The vertical slide of a dispensing robot carries valve and tooling, 7 kg together, 70 mm ahead of its front face. x runs down from the middle of its guide, y right from the tool's centre line.

- Guide behind: spacer at x ±50, y -40 to -8, with M3 x 20 screws at x ±18 and ±38, y -36.5 and -11.5; the guide's threads are 4 mm deep.
- The spacer is 13.5 mm thick.
- Belt clamp behind: M3 at x ±9, y 6.8. Sensor flag behind: M3 at x ±5, y 21.5.
- Balance spring's post: M5 at (66, -26).
- Tool block in front: M5 at x 192 and 208, y ±13; 4 mm dowels at x 200, y ±14.
- At the top of the stroke a brake, 56 mm across, centres on (-65, 12); its bracket reaches x -40 for y above -6.5. Allow 2.7 mm of overrun.
- Belt screws behind need a key; with the slide 35.5 mm below the top of its stroke, they lie at x 101.5 and 113.5, y 12.
- Cover's inside: y ±41.8. At the foot of the stroke, only y ±27 is open below x 78.
- 1,200 a year.

Guide, belt and tool all bolt to two parallel faces, so the slide is a flat plate, milled from 6061-T6, 10 mm thick and coated black.

The weakest free section is at the key holes, where 50 − 6.6 = 43.4 mm of width remain. There 69 N on a 75 mm lever gives 5.2 N m, and 5,200 / (43.4 × 10² / 6) = 7 MPa. Stress is no issue; the thickness serves stiffness, and holds the sunk screw heads. Those on the guide lie 7 mm deep, which leaves 3 mm under the head and, past the spacer, 3.5 mm of thread in the guide.

Above, the plate reaches to y = -40 to cover the guide and take the spring's post. At x = 72 it narrows to 50 mm, which passes the cover's opening with 2 mm a side.

The upper right corner is cut away to x = -32, with a slanted edge beside it. That clears the brake by 2.3 mm at the top of the stroke, and still by 0.6 mm at full overrun; the brake's bracket passes 1 mm to the side.

Two 6.6 mm holes let a key reach the belt screws. One dowel hole is a slot, so the pins' distance need not be exact.

CAD program (build123d, mm):

```python
"""Z slide. x and y run as in the brief; z points to the front, and the back face lies on z = 36."""

import math
from collections import namedtuple
from build123d import *

UP = (0, 0, 1)
DOWN = (0, 0, -1)
FRONT = (0, -1, 0)
UNDER = (Align.CENTER, Align.CENTER, Align.MAX)
SIDES = (-1, 1)
CLEARANCE = {3: 3.4, 4: 4.5, 5: 5.5, 6: 6.6}
COUNTERBORE = {3: 6, 4: 8, 5: 9.5, 6: 11}
DOWEL_SLIP = 4.03
DOWEL_SLOT = 5.5
WALL = 6.5  # from z = 0 to the face that guide and belt drive stand on
BELT_PITCH = 3
BELT_LAND = 0.38
PULLEY_TEETH = 20
PULLEY_R = PULLEY_TEETH * BELT_PITCH / (2 * math.pi)
CARRIAGE_Z = 36  # the slide's back face, toward the belt
IDLER_SLOTS = (-17, -29)
CLAMP_T = 8
CLAMP_Y = BELT_LAND - PULLEY_R  # where the two jaws meet
JAW_HOLES, JAW_GRIP = 18, 2.5  # the toothed jaw's screws, and the carriage under their heads
FLAG_SCREW_Y = 9.5
FLAG_HOLES = 10
Rail = namedtuple("Rail", "w h pitch top gap block_w block_l steel_l holes deep")
RAIL_15 = Rail(15, 10, 40, 16, 4, 32, 42.1, 26.7, (20, 25), 4)  # miniature profile rail 15, standard block
BEAM_BACK = 498
HEAD_X = -8
ARM_TOP = 62
Z_MID, Z_TRAVEL, Z_SPAN, SLIDE_Z = 500, 101, 231, 515
Z_PLATE_T = 10
Z_PLATE_BACK = BEAM_BACK - ARM_TOP
Z_BELT_Y = 12
Z_RAIL_Y = -24
Z_BLOCK_X = 28
SPACER_L = 100
SLIDE_T, SLIDE_HALF, SLIDE_FOOT, SLIDE_WIDE, SLIDE_WAIST, SLIDE_SINK = 10, 25, 215, -40, 72, 7
SLIDE_NOTCH = [(-32, SLIDE_HALF), (-32, -7.5, 4), (-41, -7.5), (-SPACER_L / 2, -15)]  # clears the brake at the top of the stroke
SPRING_Y = -26
SPRING_LOW = 66
POST_THREAD = 5
VALVE_Z = 258
TOOL_SCREWS = [(s * 13, z) for s in SIDES for z in (49, 65)]
TOOL_FRONT_DOWELS, TOOL_BACK_DOWELS = [[(s * 14, z) for s in SIDES] for z in (47, 57)]
Z_FRAME = Plane((HEAD_X, Z_PLATE_BACK - Z_PLATE_T + WALL, Z_MID), DOWN, FRONT).location
Drive = namedtuple("Drive", "frame span travel pose")  # pose: the carriage from mid-stroke
Z_DRIVE = Drive(Z_FRAME * Pos(0, Z_BELT_Y), Z_SPAN, Z_TRAVEL, Z_MID - SLIDE_Z)


def aim(point, way):
    """A place whose z points the given way."""
    return Plane(origin=point, z_dir=way).location


def at_z(z, points):
    return [(x, y, z) for x, y in points]


def corners(a, b, x=0, y=0):
    return [(x + s * a / 2, y + t * b / 2) for s in SIDES for t in SIDES]


def pair(pitch, x=0, y=0):
    return [(x + s * pitch / 2, y) for s in SIDES]


def block_holes(rail, blocks):
    return [p for x, y in blocks for p in corners(*rail.holes, x, y)]


Z_BLOCKS = pair(2 * Z_BLOCK_X, 0, Z_RAIL_Y)
SLIDE_SCREWS, SLIDE_DOWELS = [[(SLIDE_Z - VALVE_Z - z, x) for x, z in points] for points in (TOOL_SCREWS, TOOL_BACK_DOWELS)]


def drilled(points, way, d, depth):
    """Holes from points on a face that looks the given way."""
    with Locations(*[aim(p, way) for p in points]):
        Cylinder(d / 2, depth, align=UNDER, mode=Mode.SUBTRACT)


def counterbored(points, way, d, depth, sink):
    drilled(points, way, CLEARANCE[d], depth)
    drilled(points, way, COUNTERBORE[d], sink)


def dowel_holes(points, way, depth):
    """A reamed hole, and a slot that points at it: the pins' distance need not be exact."""
    first, second = map(Vector, points)
    drilled([first], way, DOWEL_SLIP, depth)
    with BuildSketch() as slot:
        SlotOverall(DOWEL_SLOT, DOWEL_SLIP)
    prism(slot.sketch, Plane(second, second - first, way), -depth, 0, Mode.SUBTRACT)


def outline(points, radius=0, mirrored=False):
    """A closed sketch; a third number on a point rounds that corner. Mirrored: the points give the half at +x."""
    points = [*points, *[(-p[0], *p[1:]) for p in points[::-1]]] if mirrored else points
    with BuildSketch() as sketch:
        with BuildLine():
            Polyline(*[p[:2] for p in points], close=True)
        make_face()
        for r in sorted({p[2] if len(p) > 2 else radius for p in points} - {0}):
            chosen = [p[:2] for p in points if (p[2] if len(p) > 2 else radius) == r]
            fillet([v for v in sketch.vertices() if any(math.dist((v.X, v.Y), p) < 1e-6 for p in chosen)], r)
    return sketch.sketch


def prism(section, plane, start, end, mode=Mode.ADD):
    """A section on a plane, run along the plane's normal from start to end."""
    extrude(plane.offset(start) * section, amount=end - start, dir=plane.z_dir, mode=mode)


def carriage_seats(top, y=0):
    """What a carriage needs over its belt: holes for the toothed jaw's screws and threads for the home flag."""
    thick = top - CARRIAGE_Z
    counterbored(at_z(top, pair(JAW_HOLES, 0, y + CLAMP_Y + CLAMP_T / 2)), UP, 3, thick, thick - JAW_GRIP)
    drilled(at_z(top, pair(FLAG_HOLES, 0, y + FLAG_SCREW_Y)), UP, 3, thick)


top, head = CARRIAGE_Z + SLIDE_T, -SPACER_L / 2
with BuildPart() as slide:
    points = [(head, SLIDE_WIDE), (SLIDE_WAIST, SLIDE_WIDE), (SLIDE_WAIST, -SLIDE_HALF, 8), (SLIDE_FOOT, -SLIDE_HALF), (SLIDE_FOOT, SLIDE_HALF), *SLIDE_NOTCH]
    prism(outline(points, 2), Plane.XY, CARRIAGE_Z, top)
    counterbored(at_z(top, block_holes(RAIL_15, Z_BLOCKS)), UP, 3, SLIDE_T, SLIDE_SINK)
    carriage_seats(top, Z_BELT_Y)
    drilled([(SPRING_LOW, SPRING_Y, top)], UP, POST_THREAD, SLIDE_T)
    drilled(at_z(top, SLIDE_SCREWS), UP, CLEARANCE[5], SLIDE_T)
    dowel_holes(at_z(top, SLIDE_DOWELS), UP, SLIDE_T)
    drilled([(Z_SPAN / 2 + x - Z_DRIVE.pose, Z_BELT_Y, top) for x in IDLER_SLOTS], UP, CLEARANCE[6], SLIDE_T)  # a driver's way to the idler's screws

result = slide.part
```
